The battery switch on our rail cart sits in a recess in the side wall, straight in front of live terminals. Water from floor washing must not get in round its frame, and that is this seal's job.

From the centre of the opening: the wall is cut out 88 x 78 mm. The frame that covers it is 2 mm steel, 120 x 110 mm with 4 mm corner radii, held by M5 screws at the corners of a 100 x 90 mm rectangle. Round each screw is a steel washer, 10 mm across and 1 mm thick, which sets the gap between frame and wall. The washers have to stay put while the frame is offered up to an upright wall. 60 a year.

The gap is fixed at 1 mm by the washers, so the seal only needs to be somewhat thicker and soft enough not to bow a 2 mm frame between its screws. Closed-cell foam of 1.5 mm is squeezed by a third, which seals without pushing hard, and it doesn't soak up water.

The outline follows the frame, 120 x 110 mm, and the window follows the wall's cut-out, 88 x 78. That leaves a band 16 mm wide on every side.

The four holes are 9.6 mm, a little under the washers' 10, so the foam grips them and they can't drop out during fitting. The sheet has an adhesive back and goes on the wall first. It is laser cut, because 60 a year wouldn't repay a cutting die.

The model, in FreeCAD:

```python
"""Isolator gasket."""

import FreeCAD as App
import Part
from FreeCAD import Vector

SIDES = (-1, 1)
STOP_BEZEL = (120, 110)
STOP_WINDOW = (80, 70)
THIN_GASKET_T = 1.5
WASHER_D = 10
FOAM_GRIP = 0.96  # holes in foam are this much under size, and keep their washers
BEZEL_SCREW_IN = 10
TRAY_ROOM = 8


def corners(centre, size, inset=0):
    """The four corners of a rectangle, moved in by inset."""
    return [(centre[0] + i * (size[0] / 2 - inset), centre[1] + j * (size[1] / 2 - inset)) for i in SIDES for j in SIDES]


def rounded_plate(centre, size, radius):
    """A plate of the gasket's thickness with rounded corners."""
    corner = Vector(centre[0] - size[0] / 2, centre[1] - size[1] / 2, 0)
    plate = Part.makeBox(size[0], size[1], THIN_GASKET_T, corner)
    upright = [e for e in plate.Edges if e.BoundBox.ZLength > THIN_GASKET_T / 2]
    return plate.makeFillet(radius, upright)


def pierce(shape, points, d):
    """Round holes through the gasket."""
    return shape.cut([Part.makeCylinder(d / 2, THIN_GASKET_T + 2, Vector(x, y, -1)) for x, y in points])


def window(shape, centre, size, radius, more=0):
    return shape.cut(rounded_plate(centre, (size[0] + more, size[1] + more), radius))


size = STOP_BEZEL
opening = STOP_WINDOW

gasket = rounded_plate((0, 0), size, 4)
gasket = window(gasket, (0, 0), opening, 4, TRAY_ROOM)
gasket = pierce(gasket, corners((0, 0), size, BEZEL_SCREW_IN), FOAM_GRIP * WASHER_D)

result = gasket
Part.show(result)
```
